Design the strip that clamps the rear rubber blade to a robot's squeegee. The squeegee body's rear face is 20 mm high and bulges to the rear on a radius of 900 mm, over a width of 750. The blade is 3 mm thick and lies flat on that face. M4 button-head screws go through strip and blade into the body at mid-height, at 40, 140, 245 and 348 mm along the face to each side of the middle. The blade must stay sealed between screws while it drags over wet floors with detergent, and it is changed often. 200 a year.

The strip has to spread eight screws' force over the whole blade without rusting. It is stainless 304, 1.5 mm thick and 18 mm high, so it stays 1 mm inside both edges of the face. The dragged blade bends back over the strip's lower edge, so that edge is deburred and rounded to about 0.3 mm after cutting, or it would cut into the rubber. It covers the full width.

It is laser-cut flat with 4.5 mm holes and then rolled to 903 mm inside, the face plus the blade. A flat strip could be pulled round by the screws, since 0.75 / 903 of strain is only about 160 MPa. But it would spring away at the ends, 39 mm beyond the last screws, just where the seal is weakest. Rolled, it also goes back in place easily at each blade change.

The model, in FreeCAD:

```python
"""Rear band, in its place on the squeegee: z = 0 is the floor, and y = 0 the axis about which the squeegee swings, 228 ahead of the middle of the body's rear face."""

from math import asin, cos, degrees, sin

import FreeCAD as App
import Part
from FreeCAD import Vector

SIDES = (-1, 1)
ARM = 203
SQUEEGEE_W, SQUEEGEE_DEEP, SQUEEGEE_R, SQUEEGEE_Z, SQUEEGEE_T = 750, 50, 900, 44, 20
BLADE_T = 3
BAND_T = 1.5
BAND_H = 18
BLADE_SCREWS = (40, 140, 245, 348)  # along the rear face

# Centre of the squeegee's rear face
CENTRE = Vector(0, ARM + SQUEEGEE_DEEP / 2 - SQUEEGEE_R, 0)


def blade_screws(out=0):
    """Places on the rear face of the squeegee, each with the direction pointing away from the body."""
    z = SQUEEGEE_Z - SQUEEGEE_T / 2
    places = []
    for a in sorted(k * s / SQUEEGEE_R for s in BLADE_SCREWS for k in SIDES):
        way = Vector(sin(a), cos(a), 0)
        places.append((CENTRE + way * (SQUEEGEE_R + out) + Vector(0, 0, z), way))
    return places


def curved_strip(out, t, z0, z1):
    angle = asin(SQUEEGEE_W / 2 / SQUEEGEE_R)
    near = SQUEEGEE_R + out
    end = Vector(sin(angle), cos(angle), 0)
    corners = [CENTRE + end * r + Vector(0, 0, z)
               for r, z in ((near, z0), (near, z1), (near + t, z1), (near + t, z0), (near, z0))]
    strip = Part.Face(Part.makePolygon(corners)).revolve(CENTRE, Vector(0, 0, 1), 2 * degrees(angle))
    return strip.cut([Part.makeCylinder(4.5 / 2, 8, at, way) for at, way in blade_screws(-1)])


BAND_SPAN = (SQUEEGEE_Z - (SQUEEGEE_T + BAND_H) / 2, SQUEEGEE_Z - (SQUEEGEE_T - BAND_H) / 2)

band = curved_strip(BLADE_T, BAND_T, *BAND_SPAN)

result = band
Part.show(result)
```
